In a cylinder of 10 mm bore, the piston turns air pressure of up to 0.686 MPa into thrust and takes 320 N at each end stop. The covers' faces are 30.4 mm apart and the travel is 15.4 mm, which leaves 15 mm for the piston with a 1 mm soft bumper (5.6 mm bore, 9 mm outside) on each face; each cover has a recess 6.6 mm wide and 1.8 mm deep. It carries two cup seals that need grooves of 6 mm root and 3 mm width, and a split guide ring 8 mm inside, 9.85 mm outside and 1.8 mm wide; from its shoulder, whose edge is broken to 3.46 mm, the steel rod is 3.56 mm thick for 2.8 mm with an O-ring on it, then cones up over 0.7 mm to 3.96 mm, while a 2.5 mm pin extends the other way and can be spread; 20,000 a year.

Two seal grooves, a 2 mm ring groove and four 1.25 mm lands add up to exactly the 13 mm available. The many grooves call for free-cutting brass C360, turned with socket and lands in one chucking.

The lands are 9.65 mm across. With the guide ring hard against one side, the lands beside it are still 0.1 mm off the bore.

On each face a 5.6 mm hub ends in a 6.2 mm bead, over which the bumper is stretched. Hub and bead stand 1.7 mm proud, less than the recess's 1.8 mm.

The socket is 4 mm wide, with a cone that eases the O-ring into a 3.6 mm step. That step is 2.5 mm long, shorter than the rod's, so the rod seats on its shoulder: with the rod's edge broken to 3.46 mm, 2.8 mm² at 114 MPa under 320 N. The pin passes a 2.6 mm hole and is riveted into a 90° countersink 4 mm wide.

CAD program (build123d, mm):

```python
"""Piston. Origin in the middle; the rod enters from -Z."""

from math import radians, tan
from build123d import *

LEAD = 0.3  # lead-in of bores and shaft ends
EDGE = 0.1  # broken edge that rubber passes
DRILL_ANGLE = 140
ROD_SIZE = 4
PILOT_BORE, PILOT_L = 3.6, 2.8  # bore of the step for the rod's gasket, an O-ring; length of the rod's own step
PILOT_CONE = 0.7  # length of the cone, the same on the rod and in the socket
TAIL_D, TAIL_L = 2.5, 6  # rivet through the piston
RIVET_HOLE_D = TAIL_D + 0.1  # the tail swells to fill it
RIVET_D = 4
PISTON_D, PISTON_L = 9.65, 13  # the lands back the seals, and stay clear of the tube
SEAL_ROOT_D, SEAL_GROOVE = 6, 3  # housing of a 10 x 6 x 2.55 cup seal
WEAR_ROOT_D, WEAR_GROOVE = 8, 2
LAND = (PISTON_L - 2 * SEAL_GROOVE - WEAR_GROOVE) / 4
SEAL_AT = WEAR_GROOVE / 2 + LAND  # heel of each seal, from the piston's middle
HUB_D, BEAD_D, BEAD_L = 5.6, 6.2, 0.7  # a bumper is stretched over each bead
BEAD_LEAD = 0.2
SOCKET_STEP_L = PILOT_L - LEAD  # shorter than the pilot, so that the rod seats on its shoulder
RIVET_MOUTH_D = 2.9  # clears the radius at the tail's root
BUMPER_T = 1
HUB_END = PISTON_L / 2 + BUMPER_T + BEAD_L  # from the piston's middle


def half_section(*corners):
    """Sketch to revolve about Z, from corners given as (diameter, z)."""
    with BuildSketch(Plane.XZ) as half:
        Polygon(*[(d / 2, z) for d, z in corners], align=None)
    return half.sketch


def groove(root_d, rim_d, middle, width):
    """Half section of an outside groove with both rims broken."""
    side = [(root_d, width / 2), (rim_d - 2 * EDGE, width / 2), (rim_d + 2 * EDGE, width / 2 + 2 * EDGE)]
    return half_section(*[(d, middle - z) for d, z in side], *[(d, middle + z) for d, z in reversed(side)])


def drill_point(d):
    """Height of a drill's cone."""
    return d / 2 / tan(radians(DRILL_ANGLE / 2))


face, seat = PISTON_L / 2, HUB_END - TAIL_L
with BuildPart() as piston:
    # One half with its hub, bead and grooves, then the other
    revolve(half_section((0, 0), (PISTON_D, 0), (PISTON_D, face - LEAD), (PISTON_D - 2 * LEAD, face), (HUB_D, face),
                         (HUB_D, face + BUMPER_T), (BEAD_D, face + BUMPER_T), (BEAD_D, HUB_END - 2 * BEAD_LEAD),
                         (BEAD_D - 2 * BEAD_LEAD, HUB_END), (0, HUB_END)), Axis.Z)
    revolve(groove(SEAL_ROOT_D, PISTON_D, SEAL_AT + SEAL_GROOVE / 2, SEAL_GROOVE), Axis.Z, mode=Mode.SUBTRACT)
    mirror(about=Plane.XY)
    revolve(groove(WEAR_ROOT_D, PISTON_D, 0, WEAR_GROOVE), Axis.Z, mode=Mode.SUBTRACT)
    # Socket for the rod; its cone lets the gasket in
    revolve(half_section((0, -HUB_END), (ROD_SIZE + 2 * BEAD_LEAD, -HUB_END), (ROD_SIZE, 2 * BEAD_LEAD - HUB_END),
                         (ROD_SIZE, seat - SOCKET_STEP_L - PILOT_CONE), (PILOT_BORE, seat - SOCKET_STEP_L), (PILOT_BORE, seat),
                         (RIVET_MOUTH_D, seat), (0, seat + drill_point(RIVET_MOUTH_D))), Axis.Z, mode=Mode.SUBTRACT)
    # Rivet hole
    with Locations((0, 0, HUB_END)):
        CounterSinkHole(RIVET_HOLE_D / 2, RIVET_D / 2, counter_sink_angle=90)

result = piston.part
```
